- The running surface of a powered conveyor roller that carries air cargo containers.
- Container base: flat aluminium, 1,562 mm along the roller; it can wander 19 mm either way.
- Ends: discs, made to fit this part, carry it on a 35 mm through shaft.
- Side frames: inner faces 1,616 mm apart. Each disc needs a few millimetres outside the tube.
- Next roller: its axis is 257 mm away, with a walking surface between.
- Beyond the frame a drive chain runs round the same axis and reaches 54 mm from it. The container must pass at least 8 mm above that chain.
- Worst load: a whole container, 15.7 kN, on one roller while it comes aboard.
- Speed about 43 rpm. Dock air, often damp.
- 175 a year.

The chain sets the smallest size: 54 + 8 mm means a radius of at least 62 mm. Precision tube of 130 mm gives 65 mm and keeps the base 11 mm above the chain.

With a 4 mm wall the section modulus is 48,400 mm³. A full container spread along the roller bends it with 15,700 x 1,580/8 = 3.1 kNm, which is 64 MPa and 1.2 mm of sag. Plain S235 is enough.

It is sawn to 1,580 mm. That carries a centred base with 9 mm over at each end and leaves 18 mm to each frame for the disc. A base that has wandered fully to one side overhangs by 10 mm, which a stiff container floor can bear.

Precision tube is round enough to run as bought, so nothing is turned and the ends are only sawn square. Zinc-rich paint follows once the roller is welded.

The model, in CadQuery:

```python
"""Roller tube."""

import cadquery as cq

ROLLER_D = 130
ROLLER_WALL = 4
ROLLER_L = 1580

result = (
    cq.Workplane("YZ")
    .circle(ROLLER_D / 2)
    .circle(ROLLER_D / 2 - ROLLER_WALL)
    .extrude(ROLLER_L / 2, both=True)
)
```
